Design the link between the shoulder and elbow of a classroom robot arm, 300 a year, with x from the shoulder axis, y from the middle plane and the elbow axis parallel at x = 54 mm. At the shoulder it straddles a support and servo filling y = -16.3 to 15.5 within 12.5 mm of the axis on the arm's side, but only up to the servo tower's end at y = 15.2 within 6.2 mm of it; a one-armed horn (7 mm hub, arm at y = 18.4 to 19.9, narrowing to a 4 mm round tip that ends 17 mm from the axis) drives it, and a 4 × 3 mm sleeve standing on y = -16.3 is its second pivot. It carries the elbow servo (case x = 37.3 to 59.9, y = -11.8 to 11.2, 11.8 mm tower to 15.2, rear ear's outer face at y = 6.9 with its hole at x = 34.7 for a 2 × 8 mm tapping screw) and an M2 pivot screw in a 3 × 3 mm heat-set insert at the elbow's negative side, inside a forearm fork at y = -16.6 and 15.8 whose 11 mm collar stands in to y = 15.4 round the axis, under 0.063 N m holding and 0.137 N m stall.

Both ends need support on two sides, so the link is a fork at the shoulder and two plates at the elbow. It is PLA, printed lying flat, so that bending runs along the layers. At 12 mm depth the 4.2 mm plate alone, at its 6 mm hole, would see 137 / (4.2 × (12³ - 6³) / 72) = 1.6 MPa at stall, so screws and horn set the thicknesses.

The 4.4 mm horn leg has a pocket that keys the horn's arm, and a bore drilled 6.9 mm for its hub. An 11 mm collar inside stands 0.2 mm from the tower, so the leg can't creep off the horn. The 3.6 mm leg opposite has a 4.1 mm drilled bore for the sleeve. The wall joining them starts at x = 19.5, clear of the shoulder parts.

At the elbow, the plate at negative y carries the pivot's insert and a 6 mm hole for driving the ear screw. The other stops at x = 50 and is scooped for the tower, so the servo slides in from the end. A 3 mm rib ties the plates together.

The model, in OpenSCAD:

```openscad
// Upper arm.

$fn = 96;

SERVO_NEAR = 5.9;  // ends of the case
SERVO_FAR = -16.7;
SERVO_MID = (SERVO_NEAR + SERVO_FAR) / 2;
SERVO_TOP = 23;
EAR_TOP = 18.7;
EAR_PITCH = 27.8;
FAR_EAR = SERVO_MID - EAR_PITCH / 2;
TOWER_D = 11.8;
TOWER_TOP = 27;
BUMP_D = 5.6;
BUMP_X = -6;
BUMP_TOP = 26;
HUB_D = 7;
HORN_UNDER = 30.2;
HORN_LENGTH = 15;
HORN_TIP_D = 4;
RUN = 0.3;  // between faces that move
END_GAP = 0.2;  // at the thrust face that backs the horn's press fit
SEAT = 0.15;  // a side, round a servo
KEY_FIT = 0.1;  // a side, round the horn's arm; its pocket prints 0.1 to 0.2 narrower, so the horn pushes home
TIGHT = 0.1;  // the bore that grips the horn's hub is drilled so much under it
LEAD_IN = 0.3;
BLEND = 0.8;
PILOT_D = 1.7;
PILOT_DEPTH = 6.5;
POCKET_SPARE = 0.6;  // a horn's pocket runs on past its tip
THRUST_COLLAR_D = 11;  // on a link's face toward its servo's tower
LINK_FACE = TOWER_TOP + 0.6;  // a driven link's face toward its servo
LINK_THICK = 4.4;  // a driven link, at its horn
SLEEVE_D = 4;
JOURNAL_D = SLEEVE_D + 0.1;  // drilled
INSERT_D = 3;
HORN_CHEEK_THICK = 4;
IDLER_CHEEK_THICK = 4.2;
SHORT_CHEEK_BELOW = 4;
FORK_HALF = 20.2;
HORN_LEG_IN = FORK_HALF - LINK_THICK;
SERVO_Y = HORN_LEG_IN - LINK_FACE;
IDLER_CHEEK_IN = SERVO_Y - RUN;
IDLER_CHEEK_OUT = IDLER_CHEEK_IN - IDLER_CHEEK_THICK;
IDLER_LEG_IN = IDLER_CHEEK_OUT - RUN;
HORN_CHEEK_OUT = HORN_LEG_IN - RUN;
HORN_CHEEK_IN = HORN_CHEEK_OUT - HORN_CHEEK_THICK;
BLOCK_Y = SERVO_Y + EAR_TOP;
LINK_DEPTH = 12;
FORK_TAIL = 7.5;
FORK_CORNER = 5.5;
CROSS_WALL = 3.5;
UPPER_ARM = 54;
UPPER_FORK = 23;
RIB_X = [27, 30];
ACCESS_D = 6;

half = LINK_DEPTH / 2;
eps = 0.01;

// A link's side view, set at y; it extrudes toward -y.
module side(y) {
    translate([0, y, 0]) rotate([90, 0, 0]) children();
}

// The frame of a servo whose shaft stands at x, pointing toward +y.
module servo(x) {
    translate([x, SERVO_Y, 0]) rotate([-90, 0, 0]) children();
}

// A rectangle from edge to edge.
module span(x0, x1, y0, y1) {
    translate([x0, y0]) square([x1 - x0, y1 - y0]);
}

// A hole with a lead-in, down from the origin.
module screw_hole(d = PILOT_D, depth = PILOT_DEPTH) {
    rotate_extrude()
        polygon([
            [0, -depth], [d / 2, -depth], [d / 2, -LEAD_IN],
            [d / 2 + LEAD_IN + eps, eps], [0, eps]
        ]);
}

// Fills an inner corner with a radius; dir points into the open quadrant.
module blend(corner, dir) {
    translate(corner) scale(dir)
        difference() {
            translate([-eps, -eps]) square(BLEND + eps);
            translate([BLEND, BLEND]) circle(BLEND);
        }
}

// A horn's outline, grown by grow0 at the bottom and grow1 at the top.
module horn_room(height, grow0, grow1) {
    hub = HUB_D / 2;
    tip = HORN_TIP_D / 2 - POCKET_SPARE * (HUB_D - HORN_TIP_D) / 2 / HORN_LENGTH;
    hull() {
        cylinder(h = height, r1 = hub + grow0, r2 = hub + grow1);
        translate([HORN_LENGTH + POCKET_SPARE, 0, 0])
            cylinder(h = height, r1 = tip + grow0, r2 = tip + grow1);
    }
}

// The room for a horn in a link: its arm keys the link and bears on the
// pocket's floor, and a drilled bore grips its hub all round.
module horn_seat(thick = LINK_THICK) {
    outside = LINK_FACE + thick;
    translate([0, 0, HORN_UNDER])
        horn_room(outside - HORN_UNDER + eps, KEY_FIT, KEY_FIT);
    translate([0, 0, outside - LEAD_IN])
        horn_room(LEAD_IN + eps, KEY_FIT, KEY_FIT + LEAD_IN + eps);
    translate([0, 0, TOWER_TOP])
        cylinder(h = HORN_UNDER - TOWER_TOP + eps, d = HUB_D - TIGHT);
}

// It faces the servo's tower, so that the link is shut in between the tower
// and the horn's arm.
module thrust_collar() {
    height = LINK_FACE - TOWER_TOP - END_GAP;
    translate([0, 0, LINK_FACE - height])
        cylinder(h = height + eps, r1 = THRUST_COLLAR_D / 2 - height, r2 = THRUST_COLLAR_D / 2 + eps);
}

// The room for the elbow servo's gear tower in the horn-side plate.
module tower_seat() {
    translate([0, 0, SERVO_TOP]) {
        cylinder(h = LINK_FACE - SERVO_TOP - RUN / 2, r = TOWER_D / 2 + RUN);
        hull()
            for (x = [0, BUMP_X])
                translate([x, 0, 0])
                    cylinder(h = BUMP_TOP + SEAT - SERVO_TOP, d = BUMP_D + 2 * SEAT);
    }
}

module fork_outline(length) {
    hull() {
        for (z = [-1, 1])
            translate([FORK_CORNER - FORK_TAIL, z * (half - FORK_CORNER)])
                circle(FORK_CORNER);
        span(0, length, -half, half);
    }
}

// A leg at the +y side, its inner rim chamfered; the slope runs on through
// the blend at the leg's root.
module leg(length, thick) {
    side(FORK_HALF + eps)
        hull() {
            linear_extrude(thick - LEAD_IN + eps)
                fork_outline(length);
            linear_extrude(thick + BLEND + eps)
                offset(delta = -LEAD_IN - BLEND) fork_outline(length);
        }
}

module fork_plan(length) {
    difference() {
        offset(r = BLEND) offset(delta = -BLEND)
            span(-FORK_TAIL - 5, length, -FORK_HALF, FORK_HALF);
        offset(r = BLEND) offset(delta = -BLEND)
            span(-FORK_TAIL - 10, length - CROSS_WALL, IDLER_LEG_IN, HORN_LEG_IN);
    }
}

// The link's shoulder end: a horn leg, an idler leg and the wall between them.
module fork(length) {
    difference() {
        union() {
            intersection() {
                linear_extrude(LINK_DEPTH + 2, center = true) fork_plan(length);
                union() {
                    leg(length, LINK_THICK);
                    mirror([0, 1, 0]) leg(length, IDLER_LEG_IN + FORK_HALF);
                    linear_extrude(LINK_DEPTH, center = true)
                        span(length - CROSS_WALL - eps, length + eps, -FORK_HALF - eps, FORK_HALF + eps);
                }
            }
            servo(0) thrust_collar();
        }
        servo(0) horn_seat();
        side(-FORK_HALF) screw_hole(JOURNAL_D, IDLER_LEG_IN + FORK_HALF + RUN);
    }
}

// Idler plate; the driver reaches the servo's ear screw through its hole
module idler_plate() {
    side(IDLER_CHEEK_IN)
        linear_extrude(IDLER_CHEEK_THICK)
            difference() {
                union() {
                    span(UPPER_FORK - eps, UPPER_ARM, -half, half);
                    translate([UPPER_ARM, 0]) circle(half);
                }
                translate([UPPER_ARM + FAR_EAR, 0]) circle(d = ACCESS_D);
            }
}

// Horn-side plate, rib, and the block for the elbow servo's rear ear
module horn_side() {
    block_end = UPPER_ARM + SERVO_FAR - SEAT;
    linear_extrude(LINK_DEPTH, center = true) {
        span(UPPER_FORK - eps, UPPER_ARM - SHORT_CHEEK_BELOW, HORN_CHEEK_IN, HORN_CHEEK_OUT);
        span(RIB_X[0], RIB_X[1], IDLER_CHEEK_IN - eps, HORN_CHEEK_IN + eps);
        polygon([
            [RIB_X[1] - eps, BLOCK_Y],
            [block_end - LEAD_IN, BLOCK_Y],
            [block_end, BLOCK_Y + LEAD_IN],
            [block_end, HORN_CHEEK_IN + eps],
            [RIB_X[1] - eps, HORN_CHEEK_IN + eps]
        ]);

        // the window between the fork and the rib
        blend([UPPER_FORK, IDLER_CHEEK_IN], [1, 1]);
        blend([UPPER_FORK, HORN_CHEEK_IN], [1, -1]);
        blend([RIB_X[0], IDLER_CHEEK_IN], [-1, 1]);
        blend([RIB_X[0], HORN_CHEEK_IN], [-1, -1]);

        blend([RIB_X[1], IDLER_CHEEK_IN], [1, 1]);
        blend([UPPER_FORK, IDLER_CHEEK_OUT], [1, -1]);
        blend([UPPER_FORK, HORN_CHEEK_OUT], [1, 1]);
    }
}

difference() {
    union() {
        fork(UPPER_FORK);
        idler_plate();
        horn_side();
    }
    translate([UPPER_ARM, 0, 0])
        side(IDLER_CHEEK_OUT) screw_hole(INSERT_D, IDLER_CHEEK_THICK + RUN);
    servo(UPPER_ARM) {
        tower_seat();
        translate([FAR_EAR, 0, EAR_TOP]) rotate([180, 0, 0]) screw_hole();
    }
}
```
